We need the front, floor and back of a small tracked robot's hull, 100 a year. Measure x rearward from the drive axis, y from the centreline (right positive), z from the ground.

- Side walls: inner faces at y ±110. Top rim: underside at z 110, from x -4 to 442.
- Two gear housings of 26 mm radius lie on the axis at x 0, z 57; keep 3 mm clear.
- Underside at least 20 above ground; nothing ahead of x -40.
- A lamp needs a flat front face sloping at 40 degrees up to the rim, with an 8 mm cable hole at x -21, z 98.5.
- The back, at x 442, takes a 12 mm switch (y -75, z 82), an M6 aerial (y 55, z 82), a 16 mm grommet (y -20, z 49), and a stop-button pod on M5 screws at y -43.5 and 3.5, z 39 and 77.

A blow of 200 N falls on the pod 43 behind the back. About 3 kg of equipment stands on the floor, at 3 g. Splash water and stones.

One sheet can make all these faces, which leaves no cross seam in the floor to leak. I laser-cut it from 2.28 mm 5052 aluminium, which folds and welds well, and give it four bends with an inside radius equal to the thickness.

The sheet is 220 wide and fits between the walls. Its floor is at z 25. The upright nose at x -32 leaves 3.7 mm to the gear housings. Below it an 18 mm chin at 45 degrees rides up on stones where a square corner would butt them, and still clears the housings by 4.2 mm.

The slope's inner edge ends at x -4, z 110, on the rim's front corner, ready for welding.

The blow on the pod makes 200 × 0.043 = 8.6 N m. Screw rows 38 mm apart turn that into about 226 N of pull on the upper pair, 33 mm below the rim that holds the back's top edge. All holes are cut in the flat blank.

CAD program (build123d, mm):

```python
"""Hull belly."""

import math
from build123d import *

CLEAR = {3: 3.4, 4: 4.5, 5: 5.5, 6: 6.6, 8: 9}  # ISO 273 medium holes
BELLY_T = 2.28
HULL_INSIDE = 220
NOSE_X, FLOOR_Z, HULL_TOP, CHIN, GLACIS = -32, 25, 110, 18, 40
DECK_X = 219
DECK_L = 446
DECK_FRONT, TAIL_X = DECK_X - DECK_L / 2, DECK_X + DECK_L / 2
GLACIS_END = (DECK_FRONT - BELLY_T * math.sin(math.radians(GLACIS)), HULL_TOP + BELLY_T * math.cos(math.radians(GLACIS)))
NOSE_TOP = GLACIS_END[1] - (GLACIS_END[0] - NOSE_X) * math.tan(math.radians(GLACIS))
HULL_LINE = [GLACIS_END, (NOSE_X, NOSE_TOP), (NOSE_X, FLOOR_Z + CHIN), (NOSE_X + CHIN, FLOOR_Z), (TAIL_X, FLOOR_Z), (TAIL_X, HULL_TOP)]
TAIL_Z, SWITCH_Y, AERIAL_Y = 82, -75, 55  # main switch and aerial
PANEL_HOLE = 12.2
GROMMET_HOLE = 8
POD_Y = -20
POD_Z = 58
POD_SCREWS = (38, 47)
POD_LEAD_Z = 49
POD_LEAD_HOLE = 16
LAMP_CABLE_AT = 14
ON_GLACIS = Plane.XZ.location * Pos(NOSE_X, NOSE_TOP) * Rot(Z=GLACIS)  # X up the slope, Y out of it, Z to the left


def bent_strip(points, thickness, outer_radii):
    """The section of a folded sheet that lies to the left of a line of corners."""
    with BuildSketch() as section:
        with BuildLine():
            FilletPolyline(*points, radius=outer_radii)
            offset(amount=thickness, side=Side.LEFT, kind=Kind.INTERSECTION)
        make_face()
    return section.sketch


def on_glacis(up, y, out=0):
    """A place on the glacis, with Z pointing out of the hull."""
    return ON_GLACIS * Pos(up, out, -y) * Rot(X=-90)


def on_tail(y, out=0, z=TAIL_Z):
    """A place on the tail, with Z pointing out of the hull and X down."""
    return Pos(TAIL_X + out, y, z) * Rot(Y=90)


TAIL_HOLES = [(SWITCH_Y, TAIL_Z, PANEL_HOLE), (AERIAL_Y, TAIL_Z, CLEAR[6]), (POD_Y, POD_LEAD_Z, POD_LEAD_HOLE),
              *[(POD_Y + p.position.Y, POD_Z - p.position.X, CLEAR[5]) for p in GridLocations(*POD_SCREWS, 2, 2)]]

with BuildPart() as belly:
    extrude(Plane.XZ * bent_strip(HULL_LINE, BELLY_T, 2 * BELLY_T), amount=HULL_INSIDE / 2, both=True)
    for place, d in [(on_glacis(LAMP_CABLE_AT, 0), GROMMET_HOLE), *[(on_tail(y, z=z), d) for y, z, d in TAIL_HOLES]]:
        with Locations(place):
            Hole(d / 2, 2 * BELLY_T)

result = belly.part
```
